This shaft carries the return pulleys of a twin-belt conveyor and makes both belts run in step. Measure from its middle.

Two toothed pulleys with 18 mm bores slide on from the ends. Their belts run at ±127 mm, and each pulley has a 6 x 6 x 25 mm parallel key centred at ±120. Each belt pulls on its pulley with up to 650 N, all in one direction.

The bearings' inner rings rest against the shaft's end faces, 367 mm apart, with the middle of each bearing 7 mm further out. Our lathe can't take a piece this long, so the bearing seats are separate journals with 12 mm shanks, 24 mm long, pressed into the ends.

It turns at 40 rpm in a dry factory. One per vehicle, 100 a year.

Without the lathe, the shaft has to keep one diameter from end to end. It is sawn from bright C45 bar, ground to 17.95 mm so that the pulleys slide on, and zinc-plated.

The bending moment is constant between the belts: 650 N x 63.5 mm = 41 N m. At the keyseats, the weakest place there, that is about 92 MPa, well below the yield of C45. But the shaft turns under this pull, so the stress reverses at every turn and fatigue decides. The keyseats' notch effect about doubles it, to 184 MPa; C45 bears about 250 MPa of such bending for good, so the shaft holds.

Each end is drilled and reamed to 12 mm, 26.5 deep, so the 24 mm shank never bottoms and its shoulder can close on the end face. The wall left round it is only 3 mm and the press fit works it hard, so the pressing is to be tested on the first shafts.

The two keyseats are 6 mm wide and 25 long, milled in line so that the pulleys' teeth match. They end about 20 mm short of the bores.

CAD program (CadQuery, mm):

```python
"""Idler shaft."""

import cadquery as cq

SIDE_X = 180
SIDE_T = 4
SHAFT_D = 18
SHAFT_KEY = 6
SHAFT_KEY_DEPTH = 3.5
SHAFT_KEY_L = 25
PULLEY_KEY_X = 120
HOUSING_T = 16
SHAFT_BEARING = (15, 35, 14)
HOUSING_LIP = 2
END_PLAY = 0.5
SHOULDER_X = SIDE_X + SIDE_T + HOUSING_T - HOUSING_LIP - END_PLAY - SHAFT_BEARING[2]
SHANK_D = 12
SHANK_L = 24


def half_section(*points):
    """Half the section of a round piece, as (diameter, z), to revolve about z."""
    return cq.Workplane("XZ").polyline([(d / 2, z) for d, z in points]).close()


keys = (-PULLEY_KEY_X, PULLEY_KEY_X)

core, floor = SHANK_D - 0.25, -SHANK_L - 3
bore = (
    half_section((0, 0), (SHANK_D, 0), (SHANK_D, floor + 0.5), (core, floor + 0.5), (core, floor), (0, floor - 0.3 * core))
    .revolve(360, (0, 0), (0, 1))
    .translate((0, 0, SHOULDER_X))
)
keyways = (
    cq.Workplane("YZ", origin=(SHAFT_D / 2 - SHAFT_KEY_DEPTH, 0, 0))
    .pushPoints([(0, z) for z in keys])
    .slot2D(SHAFT_KEY_L, SHAFT_KEY, 90)
    .extrude(SHAFT_KEY)
)

result = (
    cq.Workplane("XY")
    .circle((SHAFT_D - 0.05) / 2)
    .extrude(SHOULDER_X, both=True)
    .cut(bore)
    .cut(bore.mirror("XY"))
    .cut(keyways)
)
```
